This is the magnet body of a motor's spring-applied brake; 6,000 a year. Depths count from its pole face. An armature, 84 mm across and 4.8 mm thick, faces it across 0.15 mm. A ring coil on a bobbin, 48.3 to 66.7 mm across and 15.5 mm long, must pull it in against six springs (6 mm thick, 14.15 mm long as fitted, 73 N each) and let go at once; its wires leave at 29 mm radius. On a 75.5 mm circle come the springs (30°, then every 60°), three spacers with 5 × 1.8 mm pilots and M3 screws (60°, 180°, 300°), and three M4 screws from the housing wall 21 mm behind (45°, 135°, 255°). A 35 mm bore in that wall centres it, with a bearing's outer ring to support at 23 mm. A hub's end, 29.9 mm across, turns inside, and a 15.5 × 6.5 mm duct passes at 38.5 mm radius, 0°.

Flux needs soft, solid iron, so the core is turned from S235 bar, then milled, ground on its poles and zinc plated.

A groove from 48 to 67 mm, 16 mm deep, takes the bobbin. The 5 mm floor behind it passes flux through 2π × 24 × 5 = 754 mm², about what the 4.8 mm armature can carry (724 mm²), so more iron there would gain nothing. The inner pole is ground 0.05 mm lower than the outer one. A gap thus remains when the armature is pulled in, and it drops as soon as the current stops.

The springs stand in pockets 14 mm deep in the outer pole, which gives them their length with the armature's 0.15 mm. Shallow 5 mm seats above the M3 threads centre the spacers.

At the rear a spigot of 34.96 mm, 2 mm long, centres the core in the bearing's bore and is the bearing's stop. The 31 mm bore clears the hub by 0.55 mm a side. A 17 mm notch lets the duct pass.

The part in build123d (millimetres):

```python
"""Brake core."""

from math import cos, radians, sin, tan
from build123d import *

LEAD_IN = 0.5
PILOT_PLAY = 0.04
M4_TAP = dict(d=4, drill=3.3, pitch=0.7)
M3_TAP = dict(d=3, drill=2.5, pitch=0.5)
TAP_RUNOUT = 1.5
REAR_BEARING = (15, 35, 11)
BRAKE_D, CORE_L, CORE_BORE, CORE_SPIGOT_L = 84, 21, 31, 2
WINDOW_ID, WINDOW_OD, WINDOW_DEPTH = 48, 67, 16  # the coil's groove
RESIDUAL_GAP = 0.05  # the inner pole is ground this much lower, so that remanence (under 140 N) can't hold the armature
BRAKE_PCD, BOLT_ANGLES, MOUNT_ANGLES = (BRAKE_D + WINDOW_OD) / 2, (60, 180, 300), (45, 135, 255)  # it fits the housing one way only
BOLT_THREAD, MOUNT_THREAD = 8.5, 9.5
NOTCH_X, NOTCH_W, NOTCH_R = 34.7, 17, 3  # for the lead duct
SPRINGS, SPRING_POCKET_D, SPRING_POCKET_L = 6, 6.4, 14
SPRING_ANGLES = [(k + 0.5) * 360 / SPRINGS for k in range(SPRINGS)]
SPACER_PILOT_D = 5
SPACER_PILOT_L = 1.8
COIL_LEAD_AT = 29
COIL_LEAD_HOLE = 4


def polar(r, angle):
    return r * cos(radians(angle)), r * sin(radians(angle))


def slope(height, angle):
    return height * tan(radians(angle))


def half_section(points, radii=None):
    """A half section (r, z) to revolve about z; radii: {corner's number: radius}."""
    with BuildSketch() as section:
        Polygon(*points, align=None)
        for k, radius in (radii or {}).items():
            fillet(section.vertices().sort_by_distance((*points[k], 0))[0], radius)
    return Plane.XZ * section.sketch


def ring(outer_d, inner_d, z=0):
    with BuildSketch(Plane.XY.offset(z)) as annulus:
        Circle(outer_d / 2)
        Circle(inner_d / 2, mode=Mode.SUBTRACT)
    return annulus.sketch


def tapped(tap, thread):
    """A blind tapped hole from z = 0 toward +z: the thread, the drill's run-out and its point."""
    r, core, depth = tap["d"] / 2, tap["drill"] / 2, thread + TAP_RUNOUT
    with BuildPart() as hole:
        revolve(half_section([(0, 0), (r, 0), (r, thread), (core, thread), (core, depth), (0, depth + slope(core, 20))]), Axis.Z)
    return hole.part


def facing_front(x, y, z):
    return Pos(x, y, z) * Rot(180, 0, 0)


def duct_notch():
    with BuildSketch() as notch:
        with Locations((NOTCH_X, 0)):
            RectangleRounded(NOTCH_W, NOTCH_W, NOTCH_R, align=(Align.MIN, Align.CENTER))
    return notch.sketch


bore, outer, spigot, end = CORE_BORE / 2, BRAKE_D / 2, (REAR_BEARING[1] - PILOT_PLAY) / 2, CORE_L + CORE_SPIGOT_L
with BuildPart() as core:
    revolve(half_section([(bore + 0.3, 0), (outer - 0.3, 0), (outer, 0.3), (outer, CORE_L - LEAD_IN), (outer - LEAD_IN, CORE_L), (spigot, CORE_L),
                          (spigot, end - 0.3), (spigot - 0.3, end), (bore, end), (bore, 0.3)]), Axis.Z)
    extrude(ring(WINDOW_OD, WINDOW_ID), WINDOW_DEPTH, mode=Mode.SUBTRACT)
    extrude(ring(WINDOW_OD, CORE_BORE), RESIDUAL_GAP, mode=Mode.SUBTRACT)
    extrude(duct_notch(), CORE_L, mode=Mode.SUBTRACT)
    for angles, d, depth in ((SPRING_ANGLES, SPRING_POCKET_D, SPRING_POCKET_L), (BOLT_ANGLES, SPACER_PILOT_D, SPACER_PILOT_L + 0.2)):
        with BuildSketch():
            with Locations(*[polar(BRAKE_PCD / 2, a) for a in angles]):
                Circle(d / 2)
        extrude(amount=depth, mode=Mode.SUBTRACT)
    with Locations((COIL_LEAD_AT, 0)):
        Hole(COIL_LEAD_HOLE / 2)
    with Locations(*[polar(BRAKE_PCD / 2, a) for a in BOLT_ANGLES]):
        add(tapped(M3_TAP, BOLT_THREAD), mode=Mode.SUBTRACT)
    with Locations(*[facing_front(*polar(BRAKE_PCD / 2, a), CORE_L) for a in MOUNT_ANGLES]):
        add(tapped(M4_TAP, MOUNT_THREAD), mode=Mode.SUBTRACT)

result = core.part
```
